The pivot of a drone's folding arm. Its axis is level and square to the arm, with the joint's mid-plane as datum. Two fixed cheeks, each 6 mm thick, stand 7 to 13 mm either side; the moving tongue between them is 13.85 mm wide. All three eyes are bored to 8 mm, then hard anodised 25 µm.

In flight the tongue pulls on it with up to 2.0 kN. The arm is folded by hand several times a day, in dust and farm chemicals, and must turn freely. A locking sleeve of 48.5 mm bore slides over the whole joint, its axis 14 mm above the pin's, so nothing may stick out into its way. It has to be removable to change an arm. Yearly need: 1,800.

Anodising closes the eyes by about 0.025 mm, so a pin ground to 7.94 mm still slips in and turns.

It must resist wear and corrosion, hence 420 stainless: turned, hardened to a tough 34 HRC, then ground. The 2.0 kN pull bends it with 1,000 x 6.5 = 6,500 N mm at mid-length. Over 49 mm³ that is about 130 MPa, modest for hardened steel.

Each end is tapped M5, 7.5 mm deep, for a button-head screw that keeps the pin in place. Those low heads stay inside the sleeve's bore, where a cap head would stand higher. The drilled ends leave 8 mm solid in the middle, where bending is greatest. At 26.2 mm the pin is 0.2 mm longer than the joint is wide, so the screws tighten on the pin and don't squeeze the cheeks. Both ends have a 0.4 mm chamfer for entry.

The part in build123d (millimetres):

```python
"""Hinge pin, along z from one end at z = 0; the joint's mid-plane is at z = 13.1."""

from build123d import *

PITCH = {3: 0.5, 4: 0.7, 5: 0.8, 6: 1}
CHEEKS_W = 26
PIN_D = 8
PIN_PLAY = 0.06
PIN_L = CHEEKS_W + 0.2
PIN_THREAD = 7.5
PIN_CHAMFER = 0.4
BASE = (Align.CENTER, Align.CENTER, Align.MIN)
HUNG = (Align.CENTER, Align.CENTER, Align.MAX)


def tapped_hole(d, depth):
    """A blind thread below each current location, drilled two pitches deeper."""
    Cylinder(d / 2, depth, align=HUNG, mode=Mode.SUBTRACT)
    Cylinder((d - PITCH[d]) / 2, depth + 2 * PITCH[d], align=HUNG, mode=Mode.SUBTRACT)


FLIP = Rot(180, 0, 0)

with BuildPart() as pin:
    Cylinder((PIN_D - PIN_PLAY) / 2, PIN_L, align=BASE)
    chamfer(pin.edges().filter_by(GeomType.CIRCLE), PIN_CHAMFER)
    with Locations(Pos(0, 0, PIN_L), FLIP):
        tapped_hole(5, PIN_THREAD)

result = pin.part
```
